- Job: a dark cap over the top of a toy robot's right shoulder, covering the seam between the arm's front and rear halves.
- Datum, arm hanging: the shoulder axis for heights, the robot's centre plane for x (outward), in mm.
- The shoulder is rounded and deepest, 32 front to back, at 3 above the axis. Its top rises outward, from 20 above the axis at the arm's inner face to 23 at x 65.
- It has a recess 1.1 deep. In front, the recess's edge runs from 6 high at the inner side to 7.8 at x 56, then up to 17.5 at x 66. Behind, it runs from 13.5 high to 15 at x 58, then to the same point. The recess is cut 0.1 outside these lines.
- Two upright holes of 2.35 lie on the seam, at x 50 and 58.
- The arm's inner face is at x 43.7 and swings 90 degrees past the body's side at x 43.2.
- Children handle it daily; make 100,000 a year.

The cap has to sit on both arm halves at once, so it comes on after them, from above. I mould it in black ABS and draw it upward, along its two pegs. That works because its lowest edge, 6 mm above the axis, stays above the shoulder's widest place at 3 mm, so there is no undercut.

It is about 1.2 mm thick: it fills the recess, less a 0.06 mm gap under it, and stands 0.2 mm proud. Sunk like this, it leaves little edge for a fingernail. The gap round its outline is 0.2 mm.

The 2.2 mm pegs drop into the holes on the seam and place the cap; glue holds it, since a peg's end inside the closed arm cannot be reached for staking. On the body's side it ends 0.4 mm short of the arm's inner face, so it cannot rub when the arm swings.

The model, in build123d:

```python
"""Shoulder cap right."""

import math
from bisect import bisect
from functools import cache
from itertools import accumulate
from build123d import *

FRONT, REAR = -1, 1
DRAFT = 1.5
PLAY = 0.2
PAST = 1.5  # a lofted half runs this far past the seam until it is trimmed
BED = 0.06  # gap under a piece of trim


def beside(n, *rows):
    """Rows (z, from x, to x, front depth, rear depth[, slope across]) of a body to one side."""
    return tuple((*row[:5], n, row[5] if len(row) > 5 else 0) for row in rows)


ARM_ROOT_X = 43.7
SHOULDER = beside(3.5, (-20.5, 33, 50, 3, 3), (-18, 33, 54, 9, 9), (-13.5, 33, 62, 13, 13), (-10, 33, 70, 14.6, 14.6), (-5, 33, 74.4, 15.7, 15.7), (3, 33, 75, 16, 16, 0.02), (10, 33, 74.6, 14.6, 14.6, 0.08),
                  (16, 33, 72.8, 11, 11, 0.13), (19.5, 33, 69.5, 6.5, 6.5, 0.15), (20.8, 33, 65, 2.5, 2.5, 0.15))
CAP = {FRONT: ((40, 6, 0.4), (56, 7.8, 2), (66, 17.5), (66, 30), (40, 30)), REAR: ((40, 13.5, 0.2), (58, 15, 0.6), (66, 17.5), (66, 30), (40, 30))}
CAP_HIGH, CAP_SUNK = 0.2, 1.1  # the cap lies in a recess of the shoulder
PEG_D = 2.2
CAP_PEGS = (50, 58)


def faired(rows, count=300):
    """Many rows on curves that pass through the given ones and never overshoot them."""
    steps = [math.hypot(b[0] - a[0], max(abs(v - u) for u, v in zip(a[1:5], b[1:5]))) for a, b in zip(rows, rows[1:])]
    rates = [[(v - u) / h for u, v in zip(a, b)] for a, b, h in zip(rows, rows[1:], steps)]
    slopes = [rates[0], *([2 * p * q / (p + q) if p * q > 0 else 0 for p, q in zip(a, b)] for a, b in zip(rates, rates[1:])), rates[-1]]
    starts, out = [0, *accumulate(steps)], []
    for i in range(count + 1):
        k = min(bisect(starts, s := starts[-1] * i / count), len(steps)) - 1
        t, h = (s - starts[k]) / steps[k], steps[k]
        out.append([(1 + 2 * t) * (1 - t) ** 2 * a + t * (1 - t) ** 2 * h * p + t * t * (3 - 2 * t) * b + t * t * (t - 1) * h * q for a, b, p, q in zip(rows[k], rows[k + 1], slopes[k], slopes[k + 1])])
    return out


def walled(fine, wall):
    """The rows that lie a wall further in, or further out if the wall is negative."""
    reach, way, out = abs(wall), math.copysign(1, wall), []
    low, high = fine[0][0] + wall * (1 if wall > 0 else 0.7), fine[-1][0] - wall * (1 if wall > 0 else 0.7)
    for row in fine[::2]:
        z = low + (high - low) * (row[0] - fine[0][0]) / (fine[-1][0] - fine[0][0])
        near = [(r, math.sqrt(max(reach ** 2 - (r[0] - z) ** 2, 0))) for r in fine if abs(r[0] - z) <= reach + 1e-6] or [(row, reach)]
        x0, x1, front, rear = (sign * way * min(way * sign * r[i] - rise for r, rise in near) for i, sign in ((1, -1), (2, 1), (3, 1), (4, 1)))
        if x1 - x0 > 1.8 and min(front, rear) > 0.3:
            out.append([z, x0, x1, front, rear, *row[5:]])
    return out


def stations(fine, count):
    """The rows to loft through, at even steps along the outline: a loft through few or uneven ones bulges."""
    run = [0, *accumulate(math.hypot(b[0] - a[0], max(abs(v - u) for u, v in zip(a[1:5], b[1:5]))) for a, b in zip(fine, fine[1:]))]
    for i in range(count + 1):
        k = min(bisect(run, s := run[-1] * i / count), len(fine) - 1) - 1
        yield [a + (b - a) * (s - run[k]) / (run[k + 1] - run[k]) for a, b in zip(fine[k], fine[k + 1])]


@cache
def unit_outline(n):
    """Thirteen evenly spaced points on half a superellipse of size 1, and their spacing."""
    fine = [(math.copysign(abs(math.cos(t)) ** (2 / n), math.cos(t)), round(math.sin(t), 12) ** (2 / n)) for t in (k * math.pi / 400 for k in range(401))]
    run = [0, *accumulate(math.dist(a, b) for a, b in zip(fine, fine[1:]))]
    spots = [(min(bisect(run, s := run[-1] * k / 12), 400) - 1, s) for k in range(13)]
    return [[a + (b - a) * (s - run[i]) / (run[i + 1] - run[i]) for a, b in zip(fine[i], fine[i + 1])] for i, s in spots], run[-1] / 12


def half_section(row, side, drop):
    """One half of a body's outline at a row. It leans in from the seam for draft, and drops by so much for each millimetre of depth."""
    z, x0, x1, front, rear, n, tilt = row
    depth, half, (unit, step) = (front if side == FRONT else rear) + PAST, (x1 - x0) / 2, unit_outline(round(n, 2))
    lean = min(math.tan(math.radians(DRAFT)) * depth, 0.4 * half)
    points = [Vector(x0 + half + x, side * y, z + tilt * x - drop * y) for x, y in (((half - lean * v) * u, depth * v - PAST) for u, v in unit)]
    ways = [Vector(-lean, way * side * depth, -tilt * lean - way * drop * depth) * step for way in (1, -1)]
    return Wire([Edge.make_spline(points, ways, parameters=list(range(13)), scale=False), Edge.make_line(points[-1], points[0])])


@cache
def form(rows, side, wall=0.0):
    """The front or rear half of a smooth body; with a wall, the room in it; with a negative one, the half grown by as much."""
    fine, middle, half = faired(rows), (rows[-1][0] + rows[0][0]) / 2, (rows[-1][0] - rows[0][0]) / 2
    through = stations(walled(fine, wall) if wall else fine, 24 if len(rows) > 2 else 1)
    return Solid.make_loft([half_section(row, side, math.tan(math.radians(DRAFT)) * (row[0] - middle) / half) for row in through])


def block(x0, x1, y0, y1, z0, z1):
    return Solid.make_box(abs(x1 - x0), abs(y1 - y0), abs(z1 - z0), Plane((min(x0, x1), min(y0, y1), min(z0, z1))))


def grown(corners, grow):
    """The corners of an outline that lies so much further out."""
    ends = [(Vector(*a[:2]), Vector(*b[:2]), a[2] if len(a) > 2 else 0) for a, b in zip(corners, corners[1:] + corners[:1])]
    normal = lambda a, b, bow, way: (b - a).normalized().rotate(Axis.Z, -90 + way * 2 * math.degrees(math.atan(2 * bow / (b - a).length)))
    normals = [(normal(*ends[k - 1], 1), normal(*ends[k], -1)) for k in range(len(ends))]
    points = [end[0] + (m + n) * (grow / (1 + m.dot(n))) for end, (m, n) in zip(ends, normals)]
    radii = [bow and (b - a).length ** 2 / 8 / bow + bow / 2 + grow for a, b, bow in ends]
    return [(p.X, p.Y, r and r - math.copysign(math.sqrt(r ** 2 - (q - p).length ** 2 / 4), r)) for p, q, r in zip(points, points[1:] + points[:1], radii)]


def outline(corners, radius=1.0, grow=0.0):
    """A face of lines and arcs with rounded corners."""
    corners = grown(corners, grow)
    with BuildSketch() as face:
        with BuildLine():
            for a, b in zip(corners, corners[1:] + corners[:1]):
                SagittaArc(a[:2], b[:2], -a[2]) if a[2] else Line(a[:2], b[:2])
        make_face()
        if radius:
            fillet(face.vertices(), radius)
    return face.face()


def drawn(corners, start, end, radius=1.0, grow=0.0, draft=DRAFT, plane=Plane.XY):
    """An outline drawn along z from start to end; it narrows on the way by the draft."""
    if not draft:
        return Solid.extrude(plane.offset(start) * outline(corners, radius, grow), plane.z_dir * (end - start))
    less = abs(end - start) * math.tan(math.radians(draft))
    return Solid.make_loft([plane.offset(at) * outline(corners, radius, g).outer_wire() for at, g in ((start, grow), (end, grow - less))], True)


def prism(corners, y0, y1, radius=1.0, grow=0.0, draft=DRAFT):
    """The same for an outline in x and z, from y0 to y1."""
    return drawn(corners, -y0, -y1, radius, grow, draft, Plane.XZ)


def rod(start, end, d, draft=0.0):
    """A round pin of diameter d at its start, which widens by the draft toward its end."""
    way = Vector(end) - Vector(start)
    plane = Plane(start, z_dir=way)
    return Solid.make_cone(d / 2, d / 2 + way.length * math.tan(math.radians(draft)), way.length, plane) if draft else Solid.make_cylinder(d / 2, way.length, plane)


def rod_z(x, y, z0, z1, d, draft=0.0):
    return rod((x, y, z0), (x, y, z1), d, draft)


def other_side(side):
    return block(-100, 100, 0, -60 * side, -100, 300)


def cap_field(side, grow):
    return prism(CAP[side], -2 * side, 30 * side, 0, grow, -1)


def whole(rows, wall):
    return (form(rows, FRONT, wall) - other_side(FRONT)).fuse(form(rows, REAR, wall) - other_side(REAR)).solid()


@cache
def make_cap_left():
    with BuildPart() as cap:
        for side in (FRONT, REAR):
            add((form(SHOULDER, side, -CAP_HIGH) & cap_field(side, -PLAY / 2)) - form(SHOULDER, side, CAP_SUNK - BED) - other_side(side))
        add(block(ARM_ROOT_X + 0.4, 0, -30, 30, -30, 30), mode=Mode.SUBTRACT)
        add([(rod_z(x, 0, 15.2, 26, PEG_D) & whole(SHOULDER, CAP_SUNK / 2)).solid() for x in CAP_PEGS])
    return cap.part


result = make_cap_left().mirror(Plane.YZ)
```
